The last gear of a drone camera's tilt drive turns the camera, and is also its right-hand bearing. 100,000 a year.

Datum: the face of the camera's right collar, x outward along the tilt axis. From the collar a 3.2 mm stub with two flats, 2.4 mm apart and upright when the camera is level, reaches x = 2.1. The carrier's plate has a 5.1 mm bore and ends at x = 1.2. The nylon idler has 22 teeth of module 0.4 with 20 degrees of pressure angle, lies between x = 1.3 and 2.7, and is 8.8 mm away, 3 degrees above straight back. The camera must turn as far as the idler, 90 degrees up and down from level.

A torsion spring of 4.7 mm bore sits from x = 2.75 to 4.0, with a long leg under the idler's 3 mm pin and a short leg bent across its outer end; it pushes with up to 1.3 N mm. The cover's stop ribs begin at x = 2.9, 3.2 mm from the axis, with their stop faces 65 degrees above and below straight back, and its roof is at 4.3. The servo can bring 17 mN m here. Assemblers must be able to time the gears by eye.

Equal travel and 8.8 mm between centres give 22 teeth of module 0.4. At 17 mN m the tooth force is 17/4.4 = 3.9 N. On teeth 1.4 mm wide that is about 21 MPa at the root, well inside what acetal bears, and acetal runs well against the nylon idler.

The inner hub is 5 mm across and turns in the plate's bore, so no separate bearing is needed. Its socket is 0.08 mm smaller than the stub and is pressed on; the two flats carry the torque.

On the outside a 4.2 mm hub carries the spring loosely, with a step cut in its end for the short leg to push on. Outside the coils stands a lug, 3.05 to 3.85 mm from the axis and 0.95 mm high, which meets the stop ribs. A dimple faces the idler when the camera is level, for timing. The teeth are chamfered on the side that goes on first. All of it draws along the axis, so the mould needs no slides.

The part in CadQuery (millimetres):

```python
"""Pivot gear. Its inner hub is the camera's journal; the spring sits on the outer one, with its short leg against a step.
Drawn along z from the teeth's inner face: z = 0 is the brief's x = 1.3, and the program's x points straight back.
COLLAR_X, KEY_X, GEAR_X and SPRING_X count from the drone's middle, 9.4 inside the collar's face."""

import math
import cadquery as cq


def polar(radius, angle, about=(0, 0)):
    return about[0] + radius * math.cos(math.radians(angle)), about[1] + radius * math.sin(math.radians(angle))


SIDES = (1, -1)
PIVOT = (-46.5, 13.8)
COLLAR_X = 9.4
KEY_D, KEY_FLATS, KEY_X, KEY_PRESS, JOURNAL_D = 3.2, 2.4, 11.5, 0.08, 5
GEAR_MODULE, GEAR_W, GEAR_X, BACKLASH = 0.4, 1.4, 10.7, 0.03
PIVOT_TEETH = 22
IDLER_TEETH = 22
IDLER_RISE = 3
IDLER_PIN = 3
IDLER = polar(GEAR_MODULE * (PIVOT_TEETH + IDLER_TEETH) / 2, IDLER_RISE, PIVOT)
LUG_RS = (3.05, 3.85)
LUG_HALF = 20
LUG_H = 0.95
TIMING_D = 0.8
TIMING_DEPTH = 0.2
SPRING_WIRE = 0.2
SPRING_R = 2.45
SPRING_COILS = 5
SPRING_PITCH = 0.21
SPRING_BEND_R = 0.5
SPRING_X, SPRING_HUB_D, SPRING_HUB_H = GEAR_X + GEAR_W + 0.15, 4.2, 1.4
SPRING_ANGLE = IDLER_RISE + math.degrees(math.acos((SPRING_R + (IDLER_PIN + SPRING_WIRE) / 2) / math.dist(PIVOT, IDLER)))  # its long leg lies under the idler's pin


def turned(outline):
    """A solid of revolution about z from (r, z) corners."""
    return cq.Workplane("XZ").polyline(outline).close().revolve(360, (0, 0, 0), (0, 1, 0))


def key(z0, z1, grow=0.0, lead=0.3):
    """The stub with two flats that the pivot gear is pressed on."""
    r, flat = KEY_D / 2 + grow, KEY_FLATS / 2 + grow
    shank = turned([(0, z0), (r, z0), (r, z1 - lead), (r - lead, z1), (0, z1)])
    flats = [(s * x, z) for s in SIDES for x, z in ((flat, z0), (flat, z1 - lead), (flat - lead, z1))[::s]]
    return shank.intersect(cq.Workplane("XZ").polyline(flats).close().extrude(r + 1, both=True))


def gear(teeth, phase, marks):
    """An involute spur gear with a pressure angle of 20 degrees; one tooth's middle lies at phase. Its teeth are chamfered on the side that goes on first,
    and dimples at the angles marks face their mates' when the camera is level and the servo centred."""
    pitch = GEAR_MODULE * teeth / 2
    base, tip, root = pitch * math.cos(math.radians(20)), pitch + GEAR_MODULE, pitch - 1.25 * GEAR_MODULE

    def involute(r):
        angle = math.acos(base / r)
        return math.degrees(math.tan(angle) - angle)

    def half(r):
        return 90 / teeth - math.degrees(BACKLASH / 2 / pitch) + involute(pitch) - involute(max(r, base))

    outline = cq.Workplane("XY").moveTo(*polar(root, phase - half(root)))
    for k in range(teeth):
        middle = phase + k * 360 / teeth
        outline = (
            outline.lineTo(*polar(base, middle - half(base)))
            .threePointArc(polar(pitch, middle - half(pitch)), polar(tip, middle - half(tip)))
            .lineTo(*polar(tip, middle + half(tip)))
            .threePointArc(polar(pitch, middle + half(pitch)), polar(base, middle + half(base)))
            .lineTo(*polar(root, middle + half(root)))
            .lineTo(*polar(root, middle + 360 / teeth - half(root)))
        )
    return (
        outline.close()
        .extrude(GEAR_W)
        .cut(turned([(tip - 0.3, 0), (tip + 0.3, 0), (tip + 0.3, 0.6)]))
        .faces(">Z")
        .workplane(origin=(0, 0, 0))
        .pushPoints([polar(root - 0.7, angle) for angle in marks])
        .hole(TIMING_D, TIMING_DEPTH)
    )


journal, hub, end, seat = JOURNAL_D / 2, SPRING_HUB_D / 2, GEAR_W + SPRING_HUB_H, COLLAR_X - GEAR_X
hubs = turned([(0, seat), (journal - 0.2, seat), (journal, seat + 0.2), (journal, GEAR_W / 2), (hub, GEAR_W / 2), (hub, end), (0, end)])
lug = (
    cq.Workplane("XZ")
    .moveTo(LUG_RS[0], GEAR_W)
    .rect(LUG_RS[1] - LUG_RS[0], LUG_H, centered=False)
    .revolve(2 * LUG_HALF, (0, 0, 0), (0, 1, 0))
    .rotate((0, 0, 0), (0, 0, 1), 180 - LUG_HALF)
)
step = SPRING_X + SPRING_COILS * SPRING_PITCH - SPRING_WIRE - GEAR_X
bend = SPRING_BEND_R - SPRING_WIRE / 2
notch = (
    cq.Workplane("XY", origin=(0, bend, step))
    .box(2 * (hub + 0.2), hub + 0.2 - bend, end - step, centered=(True, False, False))
    .rotate((0, 0, 0), (0, 0, 1), SPRING_ANGLE)
)

result = (
    gear(PIVOT_TEETH, IDLER_RISE, [IDLER_RISE])
    .union(hubs)
    .union(lug)
    .cut(key(seat, KEY_X - GEAR_X + 0.3, -KEY_PRESS / 2, 0.1))
    .cut(notch)
)
```
